We need the copper link from phase C's upper breaker contact to its main bar, for 1,250 A. All sizes are from the centre of the contact box's floor.

The contact and an M16 screw clamp the link to the front of that floor, a 114 mm circle with a 5 mm corner radius. The box is closed behind. The only way out is a slot, 84 wide and 12 deep, that leads up to 80 above the datum.

The main bar stands behind the box: front face 276 to the rear, centre 2 above the datum, 80 high, joined by four M12 bolts in a 40 mm square. Their nuts go on from the box's side.

Keep 125 of air to the earthed wall 176 to the right, phase B 210 to the left, and other phases' bars 278 above. A short circuit of 25 kA for 4 s takes 350 mm². Condensation at night; 1,500 a year.

Contact and main bar are almost level, but the box between them is closed behind. The link therefore climbs out of the slot, crosses over and comes down again: an upside-down U.

The crossing's centre line is 115 mm above the datum. With an inside radius of 15 mm the bend begins at 95, so 15 mm of straight bar stand clear of the slot. Above the crossing 158 mm of air remain. The rear leg has 53 mm of straight bar over the joint, which leaves the M12 nuts a flat seat.

Flat copper of 80 × 10 mm gives 1.6 A/mm². Two 13.5 mm holes side by side leave 530 mm², more than the 350 a short circuit takes. At 80 wide it keeps 136 mm from the wall and 130 from phase B.

One bar, bent and drilled, avoids extra joints. Its contact faces are tinned, and epoxy insulates the rest.

The part in build123d (millimetres):

```python
"""Branch C. The centre of the contact box's floor lies at (0, 882, 1380); y points to the rear and z up."""

from build123d import *

def both(half, middle=0):
    return middle - half, middle + half


def grid(us, vs):
    return [(u, v) for u in us for v in vs]


X, Y, Z = Vector(1, 0, 0), Vector(0, 1, 0), Vector(0, 0, 1)
LEFT, RIGHT = SIDES = (-1, 1)
CLEAR = {3: 3.2, 4: 4.5, 5: 5.5, 6: 6.6, 8: 9, 10: 11, 12: 13.5, 16: 17.5}
T = 2
SPLIT = 710
PARTITION = SPLIT - T
BUS_BACK = 1308
ARM_LOW = 1105
ARM_SPACING = 275
ARM_HIGH = ARM_LOW + ARM_SPACING
BAR_W, BAR_T, BAR_BEND = 80, 10, 15
BAR_END = grid(both(20), both(20))  # bar end 80: four 13.5 holes
BOX_FLOOR_DEPTH = 174
BRANCH_Y, BRANCH_TAIL = PARTITION + BOX_FLOOR_DEPTH - BAR_T / 2, 28
POST_HEIGHT = 140
BUS_FRONT, BUS_REAR = PARTITION + POST_HEIGHT + BAR_T / 2, BUS_BACK - POST_HEIGHT - BAR_T / 2
BUS_LOW = 1382
BUS_HIGH = 1698
BUSES = {"A": (BUS_REAR, BUS_HIGH), "B": (BUS_FRONT, BUS_HIGH), "C": (BUS_REAR, BUS_LOW)}
FACING = {"A": -1, "B": 1, "C": -1}  # the way along y from a main bar to its branch
BRANCH_KNEES = {"A": 1630, "B": 1580, "C": 1495}


def across(axis, level=0):
    return Plane.YZ.offset(level) if axis == X else Plane.XZ.offset(-level) if axis == Y else Plane.XY.offset(level)


def on(x, y, z, way=Z, side=None):
    """A place whose own z points along way, and whose own x along side."""
    return Location(Plane((x, y, z), x_dir=side or (Y if abs(way.X) > 0.9 else X), z_dir=way))


def outline(plane, corners):
    """A closed sketch through corners (u, v) or (u, v, radius)."""
    with BuildSketch(plane) as section:
        Polygon(*(corner[:2] for corner in corners), align=None)
        for u, v, radius in (corner for corner in corners if len(corner) == 3):
            fillet(section.vertices().sort_by_distance((u, v, 0))[0], radius)
    return section.sketch


def slab(axis, span, corners, mode=Mode.ADD):
    extrude(outline(across(axis, span[0]), corners), span[1] - span[0], dir=axis, mode=mode)


def drill(places, d, depth=6):
    with Locations(*places):
        Hole(d / 2, depth)


def bent(line, t, r):
    """The corners of a strip of thickness t about a centre line, with inside bend radius r."""
    points = [Vector(point) for point in line]
    normals = [Z.cross(b - a).normalized() for a, b in zip(points, points[1:])]
    faces = {side: [] for side in SIDES}
    for point, before, after in zip(points, normals[:1] + normals, normals + normals[-1:]):
        turn = before.cross(after).Z
        for side, face in faces.items():
            corner = point + (before + after) * (side * t / 2 / (1 + before.dot(after)))
            face.append((corner.X, corner.Y, r if turn * side > 0 else r + t) if abs(turn) > 1e-6 else (corner.X, corner.Y))
    return faces[LEFT] + faces[RIGHT][::-1]


def fold(axis, span, line, t=T, r=None):
    slab(axis, span, bent(line, t, r or t))


def on_upright(y, points, way=-Y):
    return [on(x, y, z, way) for x, z in points]


def around(centre, points):
    return [(centre[0] + u, centre[1] + v) for u, v in points]


def copper_bar(line, holes, more=()):
    with BuildPart() as bar:
        fold(X, both(BAR_W / 2), line, BAR_T, BAR_BEND)
        drill(holes, CLEAR[12])
        if more:
            drill(more, CLEAR[16])
    return bar.part


def bar_end(y, z, x=0, way=-Y):
    return on_upright(y, around((x, z), BAR_END), way)


def branch_line(phase):
    y, z, knee = BUSES[phase][0] + FACING[phase] * BAR_T, BUSES[phase][1], BRANCH_KNEES[phase]
    return [(BRANCH_Y, ARM_HIGH - BRANCH_TAIL), (BRANCH_Y, BRANCH_KNEES["C"]), (y, knee), (y, z + (BAR_W if z > knee else -BAR_W) / 2)]


phase = "C"

line = branch_line(phase)

result = copper_bar(line, bar_end(line[-1][0], BUSES[phase][1]), [on(0, BRANCH_Y, ARM_HIGH, Y)])
```
